Between the motor and the ball screw of a combat robot's lift, an intermediate gear turns on a fixed 8 mm pin. This is its small half. It drives the screw's gear: 35 teeth, module 1.5, 20° pressure angle, 6 wide, with its axis 39 mm away. It also carries the large wheel, which has a 21.00 bore, is 6 wide and lies from 0.6 to 6.6 mm behind the rear face of the screw's gear. From that same face, the case's floor is 6.85 mm ahead and its cover 7.4 mm behind. An HK0810 needle bearing, 12 outside and 10 long, is pressed into the middle and wants an N6 bore. The load is 2.1 N m at about 1,270 rpm, reversing. Two a year.

The axis distance settles the teeth: 2 x 39 / 1.5 - 35 = 17. Their load is 2.1 / 0.01275, about 165 N, which is light; wear and shocks on reversing are the reason for hardened 42CrMo4. The piece is turned, hobbed and hardened, then the bore and the wheel's seat are ground so that they run true to each other.

- The teeth are 6 mm wide, like the gear they drive.
- The wheel's seat is 21.025 mm in diameter and lies below the tooth roots, so the hob runs out over it. The 0.025 mm grip holds over ten times the torque, and no key is needed.
- That grip closes the bore under the wheel by up to 0.013 mm. Ground to 11.99 mm, it can end at 11.977, just below N6 (11.980 to 11.991). So once the wheel is on, and before the bearing goes in, the bore is honed back to between 11.98 and 11.99 mm throughout.
- The whole piece is 13.85 mm long, which leaves 0.2 mm at the floor and at the cover.

The part in FreeCAD (millimetres):

```python
"""Cluster pinion, the small half of the intermediate gear. Its axis is z, which runs ahead; the rear face of the screw's gear is at z = -43.2."""

import math
import FreeCAD as App
import Part
from FreeCAD import Vector

LEAD_IN = 0.4
SLOW = (1.5, 17, 35)
GEAR_W = 6
BACKLASH = 0.1
CASE_FACE = -30
CASE_WALL = 6.35
SLOW_Z = -43.2
FAST_Z = -49.8
CLUSTER_HUB = 21
CLUSTER_GRIP, CLUSTER_BORE = 0.025, 11.99  # the wheel's grip closes the hub's bore by up to 0.013, so it is honed back to the needle bearing's N6 after pressing


def polar(radius, degrees):
    return Vector(radius * math.cos(math.radians(degrees)), radius * math.sin(math.radians(degrees)), 0)


def steps(start, *lands, bore=False, edge=LEAD_IN):
    """The (r, z) line of a turned outside or bore, from lands (diameter, end), with each proud corner chamfered."""
    way, line = (1 if bore else -1), []
    for k, (d, end) in enumerate(lands):
        for z, other, along in ((start, k - 1, 1), (end, k + 1, -1)):
            step = way * (lands[other][0] - d) / 2 if 0 <= other < len(lands) else 9
            c = min(edge, step / 2)
            line += [(d / 2 + way * c, z), (d / 2, z + along * c)][::along] if c > 0.05 else [(d / 2, z)]
        start = end
    return line


def half_section(outside, inside):
    """The turned section on the -x side, where the seam falls in a gap between teeth."""
    points = [Vector(-r, 0, z) for r, z in outside + inside[::-1]]
    return Part.Face(Part.makePolygon(points + points[:1]))


CASE_FLOOR = CASE_FACE - CASE_WALL


def tip_diameter(module, teeth):
    return module * (teeth + 2)


CLUSTER_SEAT = (CLUSTER_HUB + CLUSTER_GRIP, FAST_Z - 0.6, SLOW_Z)


def involute(module, teeth):
    """A 20 degree spur gear's outline, with a tooth on +x."""
    pitch = module * teeth / 2
    base, root, tip = pitch * math.cos(math.radians(20)), pitch - 1.25 * module, pitch + module + 0.05

    def half(r):
        a, a0 = math.acos(min(base / r, 1)), math.radians(20)
        return math.degrees((math.pi * module / 2 - BACKLASH) / 2 / pitch + math.tan(a0) - a0 - math.tan(a) + a)

    foot = max(base, root + 0.3 * module)
    flank, fillet_end = (foot, (foot + tip) / 2, tip), half(foot) + math.degrees(0.1 * module / root)
    edges = []
    for k in range(teeth):
        a, b = 360 * k / teeth, 360 * (k + 1) / teeth
        edges += [Part.Arc(*(polar(r, a - half(r)) for r in flank)).toShape(),
                  Part.LineSegment(polar(tip, a - half(tip)), polar(tip, a + half(tip))).toShape(),
                  Part.Arc(*(polar(r, a + half(r)) for r in flank[::-1])).toShape()]
        gap = [polar(foot, a + half(foot)), polar(root, a + fillet_end), polar(root, b - fillet_end), polar(foot, b - half(foot))]
        edges += [Part.LineSegment(p, q).toShape() for p, q in zip(gap, gap[1:])]
    return Part.Face(Part.Wire(edges))


module, teeth = SLOW[:2]

outside = steps(CLUSTER_SEAT[1], CLUSTER_SEAT[::2], (tip_diameter(module, teeth), SLOW_Z + GEAR_W), (CLUSTER_HUB, CASE_FLOOR - 0.2), edge=0.3)
inside = steps(CLUSTER_SEAT[1], (CLUSTER_BORE, CASE_FLOOR - 0.2), bore=True, edge=0.3)
blank = half_section(outside, inside).revolve(Vector(0, 0, 0), Vector(0, 0, 1), 360)

toothed = involute(module, teeth).extrude(Vector(0, 0, GEAR_W)).translated(Vector(0, 0, SLOW_Z))
gaps = Part.makeCylinder(module * teeth, GEAR_W, Vector(0, 0, SLOW_Z)).cut(toothed)

result = blank.cut(gaps)
Part.show(result)
```
